Fresh air enters a spray booth through its roof. This part is the short spigot onto which the shop's flexible duct is pushed and clamped.

- It stands on a steel flange of 400 mm bore and 480 mm outside diameter, whose top face is the datum.
- The duct is of 400 mm nominal bore and needs at least 40 mm of straight, round length for its clamp.
- The top may be no more than 60 mm above the datum.
- Air flow is 0.6 m³/s, and nothing may stand in its way.
- The building carries the duct's weight.
- Indoor air, painted surroundings.
- 30 are needed a year.

The spigot carries only a clamp's squeeze, so 1.5 mm DC01 sheet is enough. A strip is laser cut, rolled to a 400 mm bore and closed with one welded seam. At 30 a year a spun or pressed ring would need tooling for a part that is simply a cylinder.

The bore matches the flange, so there is no step in the air's path. Through 0.126 m² the 0.6 m³/s moves at 4.8 m/s. The outside comes to 403 mm, over which the flexible duct stretches.

The collar is 51 mm long. That gives the clamp its 40 mm with 11 mm left at the foot for the weld to the flange, and stays 9 mm under the height limit. It is powder coated after welding.

The part in CadQuery (millimetres):

```python
"""Intake collar."""

import cadquery as cq

SHEET = 1.5
BOOTH_TOP = 2745
DUCT_D = 400
FAN_FLANGE_T = 4
STACK_TOP = 2800


def round_duct(length):
    """A rolled shell with a welded seam."""
    shell = (
        cq.Workplane("XY")
        .circle(DUCT_D / 2 + SHEET)
        .circle(DUCT_D / 2)
        .extrude(length)
    )
    seam = cq.Workplane("XY").box(DUCT_D, 0.2, length, centered=(False, True, False))
    return shell.cut(seam)


result = round_duct(STACK_TOP - BOOTH_TOP - FAN_FLANGE_T)
```
